In a mower the cutting deck rests on a height stop but must be free to rise over humps. This part links the deck's cross pin to the stop; 50,000 are needed a year.

Datum: the axis of the stop's post, and the stop's resting face as z = 0; x forward.
- The acetal post is 9 mm square with 1.5 mm corners, and narrows upward by 0.55° a side. A 12 mm washer closes it at z = 27.
- The part must rise exactly 15 mm from rest to the washer.
- The resting face begins at x = -8 and runs forward.
- The deck's steel pin, 6 mm thick, lies across at x = -20, z = 6. It moves up to 7 mm toward the post as the deck swings on its links.
- Load on the pin: 10 N at rest, and 120 N up or down if the deck jams while the lift drives.
- Room: 23 mm to each side, 25 mm ahead.
- Damp, with no lubrication.

The washer and the 15 mm of float leave a height of 12 mm. The pin's load acts 20 mm from the post, so the part could jam like a drawer: that happens above a friction coefficient of 12 / (2 x 20) = 0.3. Glass-filled PA6 on acetal lies near 0.2. It slides, though with no great margin.

The pin wanders toward the post, so it gets a slot, open to the rear and 6.2 mm high, which widens to 6.5 mm along the slide's pull. The slot's end leaves about 2 mm beyond the pin's furthest place. Above and below it stand prongs about 2.8 mm thick and 14.8 mm wide. If the lift jams, 120 N on a lever of 12.4 mm gives about 75 MPa, which the glass-filled nylon bears for a moment.

The square guide fits the post with 0.17 mm a side and has the same taper, so it frees itself as it rises. The mould's core forms the guide, and one slide from the side forms the slot. Walls stay between 2.7 and 3 mm.

The part in CadQuery (millimetres):

```python
"""Float yoke. Holds the deck's cross pin, rests on the height stop and is free to rise on its post.

Drawn where it sits in the mower: the post's axis is at x = 227, y = 0, and the resting face at z = 158."""

import cadquery as cq

PIVOT_X = 207
PIVOT_Z = (134, 164)
PIN_D = 6


def oblong(width, height, r):
    return cq.Sketch().rect(width, height).vertices().fillet(r)


YOKE_X = 227
YOKE_H = 12
YOKE_POST = 9
REST_Z = PIVOT_Z[1] - YOKE_H / 2


def yoke_slot():
    z, way = PIVOT_Z[1], PIN_D / 2 + 0.08
    x0, x1 = PIVOT_X - 12, YOKE_X - 7.6
    return (
        cq.Workplane("ZX", origin=((x0 + x1) / 2, -8, z))
        .placeSketch(oblong(2 * way, x1 - x0, 1))
        .extrude(48, taper=-0.55)
    )


x0, x1 = PIVOT_X - 7, YOKE_X + 7.4
body = (
    cq.Workplane("XY", origin=((x0 + x1) / 2, 0, REST_Z))
    .placeSketch(oblong(x1 - x0, 2 * 7.4, 2))
    .extrude(YOKE_H, taper=0.6)
)
guide = (
    cq.Workplane("XY", origin=(YOKE_X, 0, REST_Z - 1))
    .placeSketch(oblong(YOKE_POST + 2 * 0.17, YOKE_POST + 2 * 0.17, 1.5 + 0.17))
    .extrude(YOKE_H + 2, taper=0.55)
)

result = body.cut(guide).cut(yoke_slot())
```
